A pool cleaner senses whether it is under water by the resistance between two contacts on its top, 6.2 mm apart, and each contact must also carry the signal through the wall of a sealed pod. Taking the top of the 4.2 mm post on which it stands as zero, the contact passes down a 2.06 mm hole, is potted around its shank, and enters a plug for 2 mm pins whose face is 12.9 mm down and whose contacts are 8.1 mm deep. It lives in chlorinated water, carries a negligible current, and 100,000 are needed a year.

One plain pin can be both the contact outside and the plug's pin inside, so there is no joint to solder. Stainless 316 resists the chlorinated water, and cold heading forms head and shank from wire without waste.

The shank is 2 mm thick, to suit the plug, and 20 mm long. It enters the plug by 20 − 12.9 = 7.1 mm and stops 1 mm short of the bottom, so the head always seats first. A small chamfer leads the tip into the contact.

The head is 3.2 mm across and 1.5 mm high. It covers the hole, sets the pin's depth while the potting cures, and stays within the post's top. Between the two heads 3 mm remains clear, and their rounded edges shed drops that might bridge it.

The model, in FreeCAD:

```python
"""Water electrode."""

import math

import FreeCAD as App
import Part
from FreeCAD import Vector

ELECTRODE_D, ELECTRODE_L, ELECTRODE_HEAD_D, ELECTRODE_HEAD_T = 2, 20, 3.2, 1.5
HEAD_FILLET = 1.2

r, head = ELECTRODE_D / 2, ELECTRODE_HEAD_D / 2

# Half section in the XZ plane, with the head's top corner rounded
cx, cz = head - HEAD_FILLET, ELECTRODE_HEAD_T - HEAD_FILLET
outline = Part.makePolygon([
    Vector(cx, 0, ELECTRODE_HEAD_T),
    Vector(0, 0, ELECTRODE_HEAD_T),
    Vector(0, 0, -ELECTRODE_L),
    Vector(r - 0.25, 0, -ELECTRODE_L),
    Vector(r, 0, 0.3 - ELECTRODE_L),
    Vector(r, 0, 0),
    Vector(head, 0, 0),
    Vector(head, 0, cz),
])
d = HEAD_FILLET * math.sqrt(0.5)
corner = Part.Arc(
    Vector(head, 0, cz),
    Vector(cx + d, 0, cz + d),
    Vector(cx, 0, ELECTRODE_HEAD_T),
).toShape()
section = Part.Face(Part.Wire(outline.Edges + [corner]))

electrode = section.revolve(Vector(0, 0, 0), Vector(0, 0, 1), 360)

result = electrode
Part.show(result)
```
